The side plates of an outdoor robot's frame have large openings, right beside the driven wheels. Tyre spray must not get through them to the motors and electronics.

Datum: the wheel axis on the plate's outer face; y rearward, z up, in mm. Both sides are alike.
- Front opening: y -190 to -80, z -22 to 148.
- Rear opening, L-shaped: y -28 to 225, z 72 to 144, and from y 75 rearward also down to z -20. Its rear edge slopes from y 225 at z 65 to y 205 at z -20.
- M4 screw points: (-196, -26), (-196, 157), (67, -26), (67, 157), (214, -26), (232, 157).
- The axle housing's flange, 100 in diameter and 10 thick, sits on the datum and must come off with the guard in place.
- The tyre's inner face is 33 outboard.
- The head of a bumper rod, 22 in diameter and centred on z 25, slides between y -214 and -168, 4 outboard of the plate.
- Load: water, grit and small stones.
- 300 a year, two per robot.

Nothing but spray and grit loads this part, so it can be a thin flat sheet: 1.52 mm of 5052 aluminium, laser-cut and painted. That leaves over 31 mm to the tyre, but only 2.5 mm to the bumper rod's head, so the sheet must stay thin and flat there. With no bends it has no hand, and one pattern serves both sides.

The outline runs from y -203 to 240 and from z -34 to 165. It overlaps the openings by 12 mm or more along their lower edges and by at least 17 mm along the top. A notch 120 mm wide, open at the bottom, passes round the axle flange with 10 mm to spare on each side, so the axle unit comes out without touching the guard. The notch's upper corners have a 30 mm radius.

Six 5 mm holes take the M4 screws. The half millimetre of play on each side absorbs the error of holes placed in a welded frame.

The model, in CadQuery:

```python
"""Splash guard. Keeps the tyre's spray out of the side plate's openings; x runs rearward from the wheel axis, and y up from the floor, 140 below that axis."""

import cadquery as cq

GAUGE_16 = 1.52
REAR_GUARD_Y = 53

GUARD_SPOTS, REAR_GUARD_SPOTS = [(-196, 114), (-196, 297), (232, 297), (214, 114)], [(REAR_GUARD_Y + 14, z) for z in (114, 297)]

guard = (
    cq.Workplane("XY")
    .polyline([(-203, 106), (-60, 106), (-60, 200), (60, 200), (60, 106), (224, 106), (240, 200), (240, 305), (-203, 305)])
    .close()
    .extrude(GAUGE_16)
)

# The wheel opening's two upper corners are 30, all others 6
guard = guard.edges("|Z").filter(lambda e: abs(e.Center().x) > 61 or e.Center().y < 199).fillet(6)
guard = guard.edges("|Z").edges(cq.selectors.BoxSelector((-61, 199, -1), (61, 201, GAUGE_16 + 1))).fillet(30)

guard = (
    guard.faces(">Z")
    .workplane(origin=(0, 0, GAUGE_16))
    .pushPoints(GUARD_SPOTS + REAR_GUARD_SPOTS)
    .hole(5)
)

result = guard
```
